Round the foot of a robot arm, the cabinet's top must be closed against dust while the arm itself stands on a plate below. Taking the arm's axis as datum, this rear half of the top runs from the cabinet's step at −160 mm to a sealed seam with the front half at 120 mm; it lies on rails whose outer faces are 576 mm apart, with M4 threads at −120 and 60 mm, 268 mm either side. The arm's foot, 290 mm square with 75 mm corners, is lowered through it past a clip-on edge seal for 2 mm sheet, and the side panels end 15 mm below the rails' top, the step's panel 2 mm below it. It carries no arm load and must be earthed, by an M5 stud 16 mm long. The arm's plate lies 10.5 mm below the rails' top and has a 44 mm hole for that stud, at 0 mm and 205 mm to the left as one looks toward the front half. 40 are made yearly.

The edge seal asks for 2 mm sheet, so this is laser-cut steel with a flange folded down on each side. The flanges stand 578 mm apart inside, which leaves 1 mm a side over a frame that has been welded and coated. They are 16.5 mm high and end 0.5 mm above the side panels.

The cut-out follows the foot with a 2 mm gap: 294 mm square with 77 mm corners. The seal's lip closes that gap, and the arm can be lifted out while the deck stays on. As the seam crosses the cut-out, this half is a U. Only 13 mm of sheet is left behind the foot. That strip is the weak place, and it needs care until the deck is screwed down. Its plain edge alone would not keep dust out: between the rails it would leave a slot 2 mm high and 496 mm long over the step's panel. So a foam strip 8 mm wide, 3 mm thick and 504 mm long is glued underneath along that edge after coating, where the panel squeezes it to 2 mm. The rails' edges are rounded, which widens the slot at its top; each end of the foam therefore reaches 4 mm over a rail's rounding. Holes of 5.5 mm for the M4 screws take up the frame's scatter. The earth stud is welded underneath before coating, with its flange and thread masked from the paint. It stands over the hole in the arm's plate, at 0 mm and 205 mm to the left; elsewhere over the plate it would be 5.5 mm too long. The model below is the bare sheet, to which this stud and the foam strip are fitted.

The part in OpenSCAD (millimetres):

```openscad
// Rear deck. x runs from the arm's axis toward the front half, y to the left, and z up from the floor.

$fn = 96;
eps = 0.01;

FOOT_SIDE = 290;
FOOT_R = 75;
SHEET = 2;
BEND_R = 2;
HALF_W = 290;
STEP_X = -160;
PANEL_Z = 923;
DECK_Z = 940;
POST = 40;
PANEL_HOLE = 5.5;
POST_Y = HALF_W - SHEET - POST / 2;
DECK_SEAM_X = 120;
DECK_SEAM = 1;
DECK_SCREW_X = [-120, 60, 200, 600];
DECK_PLAY = 1;  // a side, of the decks' flanges over the welded and coated frame
FOOT_GAP = 2;
SIDES = [1, -1];

DECK_SCREWS = [for (side = SIDES, x = DECK_SCREW_X) [x, side * POST_Y]];

MID_Y = HALF_W - SHEET / 2;
DECK_Y = MID_Y + DECK_PLAY;
DECK_OPENING = FOOT_SIDE + 2 * FOOT_GAP;
DECK_OPENING_R = FOOT_R + FOOT_GAP;

// Holes down from z into the sheet.
module drill(z, points, d, depth) {
    for (point = points)
        translate([point[0], point[1], z - depth - eps])
            cylinder(d = d, h = depth + 2 * eps);
}

// A rounded opening down from z.
module window(z, size, radius, depth) {
    translate([0, 0, z - depth - eps])
        linear_extrude(depth + 2 * eps)
            offset(r = radius, $fn = 360)
                square([size[0] - 2 * radius, size[1] - 2 * radius], center = true);
}

// A block's section with its two upper corners rounded.
module arch(half_w, low, high, radius) {
    hull() {
        translate([-half_w, low])
            square([2 * half_w, high - radius - low]);
        for (side = SIDES)
            translate([side * (half_w - radius), high - radius])
                circle(radius);
    }
}

// The section of the bent sheet, y across and z up.
module folded() {
    low = PANEL_Z + 0.5;
    difference() {
        arch(DECK_Y + SHEET / 2, low, DECK_Z, BEND_R + SHEET);
        arch(DECK_Y - SHEET / 2, low - eps, DECK_Z - SHEET, BEND_R);
    }
}

module deck(start, end) {
    difference() {
        translate([start, 0, 0])
            rotate([90, 0, 90])
                linear_extrude(end - start)
                    folded();
        window(DECK_Z, [DECK_OPENING, DECK_OPENING], DECK_OPENING_R, SHEET);
    }
}

difference() {
    deck(STEP_X, DECK_SEAM_X - DECK_SEAM / 2);  // a foam strip 8 x 3 x 504 is glued under the edge at STEP_X
    drill(DECK_Z, [for (p = DECK_SCREWS) if (p[0] < DECK_SEAM_X) p], PANEL_HOLE, SHEET);
}
```
